The right half of an aircraft's tail boom needs a skin from x 3790 to 5740 mm (x aft from the nose, y right, z up from the ground). At x 4200, 4850 and 5500 the boom is 330, 220 and 135 wide each side, from z 838, 1058 and 1245 up to 1670, 1612 and 1532. At the front a 0.91 mm cabin skin must lie flush over it. Through it pass two ears that hold a beam outside (x 5008 to 5120, z 1285 to 1350), a 12.7 plate that leans 25° aft from x 5335, z 1450, two inlets in 74 mm holes at x 4000 and 4150, z 1260, a 25 mm vent at x 3900, y 150 underneath, and a fin's two 5 mm cables at about x 5300, z 1525. Two inverters inside need 180 m³/h of air, half of it through this side, and a hatch above them, from x 4090 to 4370 and out to y 130, with M5 screws at y 143. A wall at x 4400 parts cool air from warm. Yearly need: 60.

Split on the centre plane, the tail boom gives two halves that pull sideways off a press tool. This one is 0.91 mm 5052-H32, drawn from a laser-cut blank and trimmed.

The front end has to go under the cabin's skin. From x 4250 forward the surface eases inward, until at x 3830 it lies 1.01 mm lower: the thickness of the cabin skin plus 0.1 mm of glue. It starts at x 3750, which gives a 40 mm lap. The cabin skin ends at x 3792, and its bare edge would stand 1.01 mm above this skin, which is back in line only at x 4250. So epoxy filler closes that step before painting, 1 mm thick at the edge and feathered out over 80 mm. Along 1.5 m of edge that takes about 60 cm³, or 90 g at 1.5 g/cm³. The outside then has no step, only a hollow up to 1 mm deep that runs out at x 4250.

Cooling air enters underneath, ahead of the wall, through a half opening of 180 x 45 mm. It leaves behind the wall through three slots of 160 x 14 mm. Their 6,600 mm² pass 90 m³/h at 3.8 m/s.

The ears' window and the leaning slot leave small gaps round what passes through. Three 5.5 mm holes at x 4110, 4230 and 4350 take the hatch's screws, and a 20 mm hole lets the fin's cables out. Its bare 0.91 mm edge would chafe them, so a rubber grommet with a 16 mm bore lines it before they are laid. Side by side the two cables are 10 mm wide, which leaves 6 mm in the bore.

The part in build123d (millimetres):

```python
"""Right tail skin."""

import math
from bisect import bisect
from functools import cache
from itertools import count
from build123d import *

SKIN_T = 0.91
RIB_T = 4.76
PLATE_T = 12.7
BOND, SEAM = 0.1, 0.6  # glue line; gap between two skins
FUSELAGE_ROWS = [
    (0, 0, 615, 615, 615, 2.0), (100, 215, 425, 625, 845, 2.1), (400, 400, 320, 675, 1130, 2.3),
    (900, 540, 285, 780, 1432, 2.5), (1500, 610, 280, 900, 1658, 2.6), (2200, 625, 315, 1020, 1800, 2.7),
    (2950, 570, 432, 1110, 1778, 2.7), (3600, 455, 620, 1195, 1722, 2.6), (4200, 330, 838, 1265, 1670, 2.4),
    (4850, 220, 1058, 1320, 1612, 2.2), (5500, 135, 1245, 1360, 1532, 2.1), (5800, 75, 1325, 1375, 1455, 2.0),
    (5900, 0, 1380, 1380, 1380, 2.0)]
CONE_X = 3790
TAIL_X = 5740
WAIST_Z = 1205
TAIL_LAP, TAIL_EASE = 40, 4250  # the tail skins reach that far under the cabin's, and are back in line at that x; filler closes the step at the cabin skin's edge
TAIL_INLET, TAIL_OUTLET, TAIL_OUTLET_Z, OUTLET_H = (4150, 4330, 45), (4830, 4990), (1170, 1195, 1220), 14
TAIL_HATCH, TAIL_HATCH_SCREWS = (4090, 4370, 130), [(x, y) for x in (4110, 4230, 4350) for y in (-143, 143)]  # over the two inverters in the tail boom
INLETS, CHARGE_HOLE = {"Charging inlet": (4150, 1260), "Coolant inlet": (4000, 1260)}, 74  # both on the right of the tail
VENTS, VENT_D = {"Floor": (820, 150), "Nose": (480, 240), "Rear": (3900, 150)}, 25  # where the aircraft's battery packs vent overboard; this skin has the rear one
FIN_ROOT = (5657, 0, 1430)
FIN_ANGLE = 45
FIN_SWEEP = 18.3
FAN_AT = (4700, 850, 1208)
SCREWS = {3: (3.4, 5.5, 2.5, 5.5, 4), 4: (4.5, 7, 3, 7, 5), 5: (5.5, 8.5, 4, 8, 6), 6: (6.6, 10, 5, 10, 7), 8: (8.4, 13, 6, 13, 9.2),
          10: (10.5, 16, 8, 16, 11.4), 12: (12.5, 18, 10, 18, 14.4), 16: (16.5, 24, 14, 24, 19.6)}
CLEAR = {d: row[0] for d, row in SCREWS.items()}
BEAM_Z = 23
FAN_DRIVE_X = 387
BEAM_H = 101.6
PYLON_X = FAN_AT[0] + FAN_DRIVE_X - BEAM_Z
PYLON_HOLE_Z = (1277, 1353)
FIN_SPAR = 44.45
FIN_SPAR_X = -285
YOKE_SLOT_Z = 1450
FIN_WAY_X = -380
FIN_WAY_D = 20  # for a rubber grommet with a 16 mm bore
RIGHT = 1
UP = 1
DOWN = -1
FAR = 7000
SIDE = Plane.XZ
PLAN = Plane.XY


def sind(angle):
    return math.sin(math.radians(angle))


def spread(first, last, count):
    return [first + (last - first) * k / count for k in range(count + 1)]


def root(f, low, high):
    """Where f changes its sign between low and high."""
    rising = f(low) < 0
    for _ in range(30):
        middle = (low + high) / 2
        low, high = (middle, high) if (f(middle) < 0) == rising else (low, middle)
    return (low + high) / 2


def fair(xs, ys):
    """The curve that a batten takes through the given points."""
    h = [b - a for a, b in zip(xs, xs[1:])]
    lean, load, bend = [0], [0], [0] * len(xs)
    for k in range(1, len(h)):
        pivot = 2 * (h[k - 1] + h[k]) - h[k - 1] * lean[-1]
        load.append((6 * ((ys[k + 1] - ys[k]) / h[k] - (ys[k] - ys[k - 1]) / h[k - 1]) - h[k - 1] * load[-1]) / pivot)
        lean.append(h[k] / pivot)
    for k in range(len(h) - 1, 0, -1):
        bend[k] = load[k] - lean[k] * bend[k + 1]

    def value(x):
        k = min(max(bisect(xs, x) - 1, 0), len(h) - 1)
        b = (x - xs[k]) / h[k]
        a = 1 - b
        return a * ys[k] + b * ys[k + 1] + ((a ** 3 - a) * bend[k] + (b ** 3 - b) * bend[k + 1]) * h[k] ** 2 / 6
    return value


def spline(points, closed=False):
    return Edge.make_spline([Vector(p) for p in points], periodic=closed, parameters=list(range(len(points) + closed)))


def slab(outer, inner):
    """The solid between two grids of points."""
    pairs = [(spline(a), spline(b)) for a, b in zip(outer, inner)]
    loops = [Wire([a, Edge.make_line(a @ 1, b @ 1), b, Edge.make_line(b @ 0, a @ 0)]) for a, b in pairs]
    ends = [Face.make_surface_from_curves(*pairs[k]) for k in (0, -1)]
    return Solid(Shell([*Shell.make_loft(loops).faces(), *ends])).fix()


class Surface:
    """point(u, v) gives the surface; at(u, v, out) what lies so far outside it."""

    def normal(self, u, v, step=1e-4):
        a = [q - p for p, q in zip(self.point(u - step, v), self.point(u + step, v))]
        b = [q - p for p, q in zip(self.point(u, v - step), self.point(u, v + step))]
        n = (a[1] * b[2] - a[2] * b[1], a[2] * b[0] - a[0] * b[2], a[0] * b[1] - a[1] * b[0])
        return tuple(c / math.hypot(*n) for c in n)

    def at(self, u, v, out=0):
        return tuple(p + out * n for p, n in zip(self.point(u, v), self.normal(u, v))) if out else self.point(u, v)

    def sheet(self, grid, outer, inner, pull=None, cam_way=None):
        """The wall between two offsets. Its edges are square, or lie along the pull of the press that trims them; a side cam may trim the last."""
        face = grid
        for last in (pull, cam_way or pull) if pull else ():
            face = list(zip(*self.sheared(face, outer - inner, Vector(pull), Vector(last))))
        return slab(*([[self.at(u, v, out) for u, v in row] for row in rows] for rows, out in ((face, outer), (grid, inner))))

    def sheared(self, grid, wall, first, last):
        """The grid with its first and last row slid to where a cut along the pull leaves the wall; a wall that lies along the pull stays square."""
        def way(here, there):
            """The step from one point toward another: in space, and in u and v for each millimetre."""
            step = [(b - a) / 100 for a, b in zip(here, there)]
            run = Vector(self.point(here[0] + step[0], here[1] + step[1])) - Vector(self.point(*here))
            return run, [c / run.length for c in step]

        def slides(row, beside, pull):
            for k, (here, inward) in enumerate(zip(row, beside)):
                across = (way(here, row[k + 1]) if k + 1 < len(row) else way(here, row[k - 1]))[0].cross(pull).normalized()
                slope = way(here, inward)[0].normalized().dot(across)
                yield -wall * across.dot(Vector(self.normal(*here))) * slope ** 3 / (slope ** 4 + 0.001)
        ends, onward = list(zip(slides(grid[0], grid[1], first), slides(grid[-1], grid[-2], last))), [*grid[1:], grid[-2]]
        return [[[p + rate * (b if t == 1 else a * (1 - t) - b * t) for p, rate in zip(here, way(here, there)[1])] for here, there, (a, b) in zip(row, beside, ends)]
                for row, beside, t in zip(grid, onward, spread(0, 1, len(grid) - 1))]


class Hull(Surface):
    """A body along x with round ends. u runs from 0 to pi along it, v round it from the top over +y."""

    def __init__(self, rows, open_end=False):
        self.start, self.length = rows[0][0], (rows[-1][0] - rows[0][0]) * (2 if open_end else 1)
        curves = [fair([self.u(row[0]) for row in rows], column) for column in list(zip(*rows))[1:]]
        self.row = cache(lambda u: [curve(u) for curve in curves])

    def u(self, x):
        return math.acos(min(max(1 - 2 * (x - self.start) / self.length, -1), 1))

    def point(self, u, v):
        half, bottom, middle, top, n = self.row(u)
        s, c = math.sin(v), math.cos(v)
        r = (abs(s) ** n + abs(c) ** n) ** (-1 / n)
        return self.start + self.length * (1 - math.cos(u)) / 2, half * r * s, middle + (top - middle if c > 0 else middle - bottom) * r * c

    def locate(self, point):
        """u and v of the surface beside a point, and how far the point lies outside."""
        u = min(max(self.u(point[0]), 0.02), math.pi - 0.02)
        half, bottom, middle, top, _ = self.row(u)
        v = math.atan2(point[1] / half, (point[2] - middle) / (top - middle if point[2] > middle else middle - bottom))
        return u, v, sum((p - q) * n for p, q, n in zip(point, self.point(u, v), self.normal(u, v)))

    def outside(self, point):
        return self.locate(tuple(point))[2]

    def side(self, x, z, out=0):
        """The point on the +y side at x and z."""
        return Vector(x, root(lambda y: self.outside((x, y, z)) - out, 0, 2000), z)

    def level(self, x, y, up, out=0):
        """The point on top (up = 1) or underneath (up = -1) at x and y."""
        middle = self.row(self.u(x))[2]
        return Vector(x, y, root(lambda z: self.outside((x, y, z)) - out, middle, middle + up * 2000))

    def facing(self, point):
        return Vector(self.normal(*self.locate(tuple(point))[:2]))

    def stations(self, x0, x1, step):
        u0, u1 = max(self.u(x0), 0.02), min(self.u(x1), math.pi - 0.02)
        return spread(u0, u1, max(round((u1 - u0) / step), 6))

    def patch(self, x0, x1, v0, v1):
        """A grid from x0 to x1, and from v0 to v1 in degrees."""
        round_it = spread(math.radians(v0), math.radians(v1), max(round((v1 - v0) / 6), 6))
        return [[(u, v) for v in round_it] for u in self.stations(x0, x1, 0.05)]

    def solid(self, x0, x1, out=0, step=0.06, seam=math.pi):
        rings = [[self.at(u, v, out) for v in spread(seam, seam + 2 * math.pi, 40)[:-1]] for u in self.stations(x0, x1, step)]
        for k in (0, -1):
            rings[k] = [(sum(p[0] for p in rings[k]) / len(rings[k]), y, z) for _, y, z in rings[k]]
        return Solid.make_loft([Wire([spline(ring, closed=True)]) for ring in rings])


class Joggled(Surface):
    """A surface that eases out of line between two places along an axis, so that its skin laps on the next one."""

    def __init__(self, base, axis, start, end, rise):
        self.base, self.normal = base, base.normal
        self.rise = lambda point: rise * sind(90 * min(max((tuple(point)[axis] - start) / (end - start), 0), 1)) ** 2

    def point(self, u, v):
        return self.base.at(u, v, self.rise(self.base.point(u, v)))

    def outside(self, point):
        return self.base.outside(point) - self.rise(point)


def moved(frame, point):
    return (frame * Pos(point)).position


def turned(frame, way):
    return moved(frame, way) - frame.position


FUSELAGE = Hull(FUSELAGE_ROWS)
TAIL = Joggled(FUSELAGE, 0, TAIL_EASE, CONE_X + TAIL_LAP, -SKIN_T - BOND)
FIN_AT = Pos(FIN_ROOT) * Rot(FIN_ANGLE, 0, 0) * Rot(0, 0, -FIN_SWEEP)
FIN_WAY = turned(FIN_AT, (0, 1, 0))
YOKE_NORMAL = Vector(FIN_WAY.Z, 0, -FIN_WAY.X).normalized()
FIN_SPAR_AT = Plane(moved(FIN_AT, (FIN_SPAR_X, 0, 0)), YOKE_NORMAL, YOKE_NORMAL.cross(FIN_WAY)).location
YOKE_AT = Plane(moved(FIN_SPAR_AT, (-(FIN_SPAR + PLATE_T) / 2, -FIN_SPAR_AT.position.Y / FIN_WAY.Y, 0)), (0, 1, 0), YOKE_NORMAL)


def handed(make):
    """A piece drawn for the right side; any side other than RIGHT gives its mirror image."""
    make = cache(make)
    return cache(lambda side, *sizes: make(*sizes) if side == RIGHT else make(*sizes).mirror(Plane.XZ))


def outline(points, plane=PLAN, radius=0):
    face = Face(Wire.make_polygon([(a, b, 0) for a, b in points]))
    face = face if face.normal_at().Z > 0 else Face(Wire.make_polygon([(a, b, 0) for a, b in points[::-1]]))
    return plane * (face.fillet_2d(radius, face.vertices()) if radius else face)


def window(a0, a1, b0, b1, plane=PLAN, radius=0):
    return outline([(a0, b0), (a1, b0), (a1, b1), (a0, b1)], plane, radius)


def disc(a, b, d, plane=PLAN):
    return plane * Face(Wire([Edge.make_circle(d / 2, Plane((a, b, 0)))]))


def through(face, mode):
    extrude(face, amount=FAR, both=True, mode=mode)


def bore(at, along, d, depth=20):
    """A drilled hole, centred on a point of a thin wall."""
    add(Solid.make_cylinder(d / 2, depth, Plane(Vector(at) - Vector(along) * depth / 2, z_dir=along)), mode=Mode.SUBTRACT)


def fuselage_sheet(x0, x1, v0, v1, outer=0, wall=SKIN_T, surface=FUSELAGE):
    return surface.sheet(FUSELAGE.patch(x0 - 40, x1 + 40, v0, v1), outer, outer - wall)


def on_skin(x, y, up=DOWN):
    """Where a screw or a vent meets the skin on top or underneath, and its way out."""
    spot = FUSELAGE.level(x, y, up, TAIL.rise((x, y, 0)) * (x > CONE_X))
    return spot, FUSELAGE.facing(spot)


def yoke_slot():
    """Side view of the tail skin's slot for the fin yoke."""
    x, z, lean = YOKE_AT.origin.X, YOKE_AT.origin.Z, -YOKE_NORMAL.Z / YOKE_NORMAL.X
    half = (PLATE_T / 2 + SEAM) / YOKE_NORMAL.X
    return outline([(x + way * half + (height - z) * lean, height) for way, height in ((-1, YOKE_SLOT_Z), (1, YOKE_SLOT_Z), (1, 1700), (-1, 1700))], SIDE)


def fin_way():
    """Where the fin's cables leave the tail boom."""
    return moved(FIN_AT, (FIN_WAY_X, root(lambda y: FUSELAGE.outside(moved(FIN_AT, (FIN_WAY_X, y, 0))), -100, 300), 0))


@handed
def make_tail_skin():
    half, (x0, x1, y) = BEAM_H / 2 + RIB_T + 2, TAIL_HATCH
    with BuildPart() as part:
        add(fuselage_sheet(CONE_X - TAIL_LAP, TAIL_X, -6, 186, surface=TAIL))
        through(window(CONE_X - TAIL_LAP, TAIL_X - SEAM / 2, 0, FAR, SIDE) - yoke_slot() - window(PYLON_X - half, PYLON_X + half, *PYLON_HOLE_Z, SIDE, 2), Mode.INTERSECT)
        through(window(0, FAR, SEAM / 2, FAR), Mode.INTERSECT)
        through(Sketch([SIDE * slot(*TAIL_OUTLET, z, OUTLET_H) for z in TAIL_OUTLET_Z]), Mode.SUBTRACT)
        bore(fin_way(), FUSELAGE.facing(fin_way()), FIN_WAY_D)
        extrude(window(*TAIL_INLET[:2], -TAIL_INLET[2], TAIL_INLET[2], PLAN.offset(WAIST_Z), 20), amount=-FAR, mode=Mode.SUBTRACT)
        through(outline([*((x, on_skin(x, y, UP)[0].Z) for x in (x0, x1)), (x1, FAR), (x0, FAR)], SIDE, 5), Mode.SUBTRACT)
        for x, y in TAIL_HATCH_SCREWS[1::2]:
            bore(*on_skin(x, y, UP), CLEAR[5])
    return part.part


@cache
def make_right_tail_skin():
    with BuildPart() as part:
        add(make_tail_skin(RIGHT))
        drilled(CHARGE_HOLE, INLETS.values(), SIDE)
        bore(*on_skin(*VENTS["Rear"]), VENT_D)
    return part.part


def slot(a0, a1, b, height):
    return window(a0, a1, b - height / 2, b + height / 2, radius=height / 2 - 1)


def drilled(d, points, plane=PLAN):
    through(Sketch([disc(a, b, d, plane) for a, b in points]), Mode.SUBTRACT)


result = make_right_tail_skin()
```
